We need the removable outer corner of a robot's shoulder. Behind it sits a drive board that service staff must reach.

The shoulder is a cast elbow of Ø90 with an outer bend radius of 32. Its axes cross at the origin: one barrel runs down, the other along −x. The cap takes over where x > 15 and z is above about −45; the casting's rim stands 0.7 mm back from there in x and in z, its two lower corners rounded to 10 mm, with foam tape between that is 1 mm thick when free.

Four M3 threads look along +x at y = ±33, z = 4 and −29, in pockets with metal floors at x = 13.5. The Ø54 board and its wires reach to x = 30.

Expect knocks from trays and elbows, splashes and daily wiping. The arm's long covers have six shallow flutes, and this one should match. Painted, 600 a year.

The cap is a shell that carries on the casting's Ø90 outside, moulded in PC-ABS for toughness and because 600 a year pays for a mould. It is gated from its hidden side, so no mark shows under the paint.

Six wavy flutes run down the crown, up to about 1.4 mm deep, while the inside stays smooth. That is why the wall is 3 mm: about 1.6 mm remains under the deepest flute. The inside reaches x = 42 at the middle, clear of the wires at 30.

All four screws point along x, as the cap pulls off that way and leaves the mould that way. Their wells widen outward for draft and end in floors 1.5 mm thick, in bosses ribbed to the wall. Ø4.9 holes there take brass limiters, which rest on the casting's pocket floors. So the tightening force goes into metal, and the tape is squeezed to 0.7 mm, along the straight edges and round the two lower corners. For that the cap's corners have a radius of 9.3 mm, about the same centre as the casting's 10 mm. With the casting's own radius the gap there would be 0.7 × √2 = 0.99 mm, so the 1 mm tape would hardly touch and splashes could get in.

The part in CadQuery (millimetres):

```python
"""Shoulder cap."""

import math
import cadquery as cq

BASE_D = 90
COVER_WALL = 3
SHOULDER_CORNER = (6, 32)  # inner and outer radius
SHOULDER_CAP_SEAT = 15
SHOULDER_CAP_LINE = [(SHOULDER_CAP_SEAT, 70), (SHOULDER_CAP_SEAT, -45), (70, -47), (70, 70)]
SHOULDER_CAP_CORNER = 9.3  # the casting's corner has 10, so the gap for the tape is 0.7 there too
SHOULDER_SCREWS = [(z, 33 * side) for z in (4, -29) for side in (1, -1)]
LIMITER_L, LIMITER_OUT, LIMITER_HEAD_T = 3.5, 1.5, 0.5  # the brass sleeve round a cover's screw, and how far it stands out of its boss
LIMITER_D = 4.9
RECESS_D = LIMITER_D + 1.1
FLUTE_R = 16
FLUTE_DEPTHS = (-1.2, 0.6, 1.2, 1.2, 1.2, 0.6, -1.2)
FLUTE_WAVE = (0, 0.9, 1.2, 0, -1.2, -0.9, 0)
FLUTE_LANES = (-2.5, -1.5, -0.5, 0.5, 1.5, 2.5)
SHOULDER_FLUTES = (-42, 36, 9.4, 7.6)  # from, to, pitch at each end


def bend(cosine, wall=0):
    """The bend's arc in a slice along the XZ plane: its centre (the same in x and z) and its radius."""
    inner, outer = SHOULDER_CORNER[0] + wall, SHOULDER_CORNER[1] - wall
    radius = (outer + inner) / 2 + (outer - inner) / 2 * cosine
    return (BASE_D / 2 - wall) * cosine - radius, radius


def shoulder_body(wall=0):
    """The outer side of two barrels, along -z and -x, that meet in a bend; lofted through slices along the XZ plane."""
    r = BASE_D / 2 - wall
    slices = []
    for angle in range(-84, 85, 6):
        cosine = math.cos(math.radians(angle))
        side = r * cosine
        centre, radius = bend(cosine, wall)
        middle = centre + radius * math.sqrt(0.5)
        slices.append(
            cq.Workplane("XZ", origin=(0, r * math.sin(math.radians(angle)), 0))
            .moveTo(-30, -60)
            .lineTo(side, -60)
            .lineTo(side, centre)
            .threePointArc((middle, middle), (centre, side))
            .lineTo(-30, side)
            .close()
            .val()
        )
    return cq.Workplane(obj=cq.Solid.makeLoft(slices))


def crown(y, z):
    """The point of the shoulder's outside at (y, z), and the normal there."""
    r = BASE_D / 2
    sine = y / r
    cosine = math.sqrt(1 - sine**2)
    centre, radius = bend(cosine)
    angle = math.asin(max(z - centre, 0) / radius)
    u, v = math.cos(angle), math.sin(angle)
    growth = (SHOULDER_CORNER[1] - SHOULDER_CORNER[0]) / 2
    across = sine * ((r - growth) * (u + v) + growth) / (r * cosine)
    return cq.Vector(centre + radius * u, y, z), cq.Vector(u, across, v).normalized()


def fluted(body, flutes):
    """A body with six shallow waves scooped along its crown."""
    start, end, first_pitch, last_pitch = flutes
    for k, lane in enumerate(FLUTE_LANES):
        centres = []
        for i, (depth, wave) in enumerate(zip(FLUTE_DEPTHS, FLUTE_WAVE)):
            t = 0.5 + (i / (len(FLUTE_DEPTHS) - 1) - 0.5) * (1 - 0.03 * lane**2)
            across = lane * (first_pitch + (last_pitch - first_pitch) * t) + wave * (1, -0.6, 1.2)[k % 3]
            point, normal = crown(-across, start + (end - start) * t)
            centres.append(point + normal * (FLUTE_R - depth - 0.15 * wave * (-1) ** k))
        ways = [centres[min(i + 1, len(centres) - 1)] - centres[max(i - 1, 0)] for i in range(len(centres))]
        circles = [
            cq.Workplane(cq.Plane(centre, cq.Vector(0, 1, 0).cross(way), way)).circle(FLUTE_R).val()
            for centre, way in zip(centres, ways)
        ]
        body = body.cut(cq.Workplane(obj=cq.Solid.makeLoft(circles)))
    return body


def cover_room(room):
    """The hollow of a moulded cover, less its screw bosses and their ribs."""
    for z, y in SHOULDER_SCREWS:
        boss = cq.Solid.makeCone(
            RECESS_D / 2 + 1.5, RECESS_D / 2 + 2.1, 34, cq.Vector(SHOULDER_CAP_SEAT, y, z), cq.Vector(1, 0, 0)
        )
        room = room.cut(cq.Workplane(obj=boss))
        rib = (
            cq.Workplane("ZY", origin=(SHOULDER_CAP_SEAT + 34, 0, 0))
            .center(z, y + math.copysign(8, y))
            .slot2D(16 + 2.6, 2.6, 90)
            .extrude(34, taper=0.6)
        )
        room = room.cut(rib)
    return room


# All that lies on the cap's side of its parting line
zone = (
    cq.Workplane("XZ", origin=(0, 70, 0))
    .polyline(SHOULDER_CAP_LINE)
    .close()
    .extrude(140)
    .edges(cq.selectors.NearestToPointSelector((SHOULDER_CAP_SEAT, 0, -45)))
    .fillet(SHOULDER_CAP_CORNER)
)

# The drafted well for a screw
floor = LIMITER_L - LIMITER_OUT - LIMITER_HEAD_T
well = (
    cq.Workplane("XY", origin=(SHOULDER_CAP_SEAT, 0, 0))
    .polyline(
        [
            (0, 0),
            (0, LIMITER_D / 2),
            (floor, LIMITER_D / 2),
            (floor, RECESS_D / 2),
            (38, (RECESS_D + 1) / 2),
            (38, 0),
        ]
    )
    .close()
    .revolve(360, (0, 0), (1, 0))
)

result = fluted(shoulder_body(), SHOULDER_FLUTES).intersect(zone).cut(cover_room(shoulder_body(COVER_WALL)))
for z, y in SHOULDER_SCREWS:
    result = result.cut(well.translate((0, y, z)))
```
